When a child pushes a motorised toy by hand, its worm drive can't turn backwards. This piece sits between a wheel's axle and its gear, and must slip before the gears suffer.

- The gear turns freely on the axle. In its outer face is a pocket, 2.8 deep, with eight equal notches round its wall: radius 3.54 at their feet, 3.30 at the ridges between them, with shallow curved flanks.
- The axle is 1.5 across and knurled along the pocket. A collar on it, 2.8 across, stands 2.8 from the pocket's floor.
- The piece turns with the axle.
- It carries the motor's 2.5 mN m either way without slipping.
- It slips below 8 mN m, either way, which is 1 N at the tread of a 16 mm wheel.
- Greased at assembly, never serviced. Room-dry to damp air.
- 400,000 a year.

Acetal springs back well and slides on the notches, and moulding gives hub and springs in one piece. Two arms leave a common root and curve round the hub in opposite directions, so the clutch behaves alike both ways.

The arms should be long in a very small pocket. Each reaches 135 degrees round at a mean radius of 2.75 mm, is 0.8 mm thick, and ends in a round nose. The noses stand 90 degrees apart, two notches, so both click together. They reach 3.56 mm, a touch more than the notches' feet, which leaves no rattle. Passing a ridge lifts them 0.26 mm and strains the arm by an estimated 1.1 to 1.3 %, with 0.35 mm fillets at the root.

I expect about 5 mN m when greased. Dry, it could rise to 9 or more, which breaks the limit, so the grease matters and the torque must be tested.

The hub has a 1.48 mm bore, pressed on the knurl up to the collar. At 2.7 mm wide, the piece clears the pocket's floor by 0.1 mm.

CAD program (OpenSCAD, mm):

```openscad
// Clutch. A hub that is pressed on the half axle's knurl up to its collar, and two arms, one for each way, whose noses lie in the axle gear's notches. z = 0 lies on its inner face, 0.1 from the pocket's floor.

$fn = 96;
eps = 0.01;

FIT = 0.1;
LEAD_IN = 0.3;
SIDES = [-1, 1];
AXLE_D = 1.5;
THRUST_T = 0.6;
FLOAT = 0.2;
PRESS = 0.02;
MOTOR_Y = 3.5;
WHEEL_FACE = 2.2;
GEAR_WEB = 1;
GEAR_Y = MOTOR_Y + WHEEL_FACE / 2 + 3 * FLOAT;  // the gear's inner face, from the toy's centre plane
NOTCHES = 8;
ARM_R = 2.75;
ARM_T = 0.8;
ARM_STEM = 1.2;
DETENT_R = 0.55;
DETENT_REACH = 3.56;
DETENT_ANGLE = 360 / NOTCHES;  // each arm reaches round to one notch short of the side opposite its stem
ARM_ROOT_R = 0.35;
CLUTCH_HUB_D = 3.1;
CLUTCH_Y = GEAR_Y + GEAR_WEB + FIT;
THIN = 1.1;  // walls of the case round the gears
TUB_HALF = 11;
CASE_HALF = TUB_HALF - THIN;
GEARS_END = CASE_HALF - FIT - FLOAT;  // the outer face of the axle's collar, from the toy's centre plane
CLUTCH_W = GEARS_END - THRUST_T - CLUTCH_Y;

// A bore along z, with a lead-in at both ends.
module chamfered_bore(d, start, end) {
    r = d / 2;
    lead = LEAD_IN / 2;
    rotate_extrude()
        polygon([
            [0, start - eps],
            [r + lead + eps, start - eps],
            [r, start + lead],
            [r, end - lead],
            [r + lead + eps, end + eps],
            [0, end + eps]
        ]);
}

// The ring that the two arms form, open between their noses.
module arms() {
    difference() {
        circle(ARM_R + ARM_T / 2);
        circle(ARM_R - ARM_T / 2);
        polygon([
            [0, 0],
            for (side = SIDES)
                2 * ARM_R * [cos(side * DETENT_ANGLE), sin(side * DETENT_ANGLE)]
        ]);
    }
}

module profile() {
    // fillets at both ends of the stem
    offset(r = -ARM_ROOT_R) offset(delta = ARM_ROOT_R) {
        arms();
        translate([-ARM_R, -ARM_STEM / 2]) square([ARM_R, ARM_STEM]);
        circle(d = CLUTCH_HUB_D);
    }
    // noses
    for (side = SIDES)
        rotate(side * DETENT_ANGLE)
            translate([DETENT_REACH - DETENT_R, 0])
                circle(DETENT_R);
}

difference() {
    linear_extrude(CLUTCH_W) profile();
    chamfered_bore(AXLE_D - PRESS, 0, CLUTCH_W);
}
```
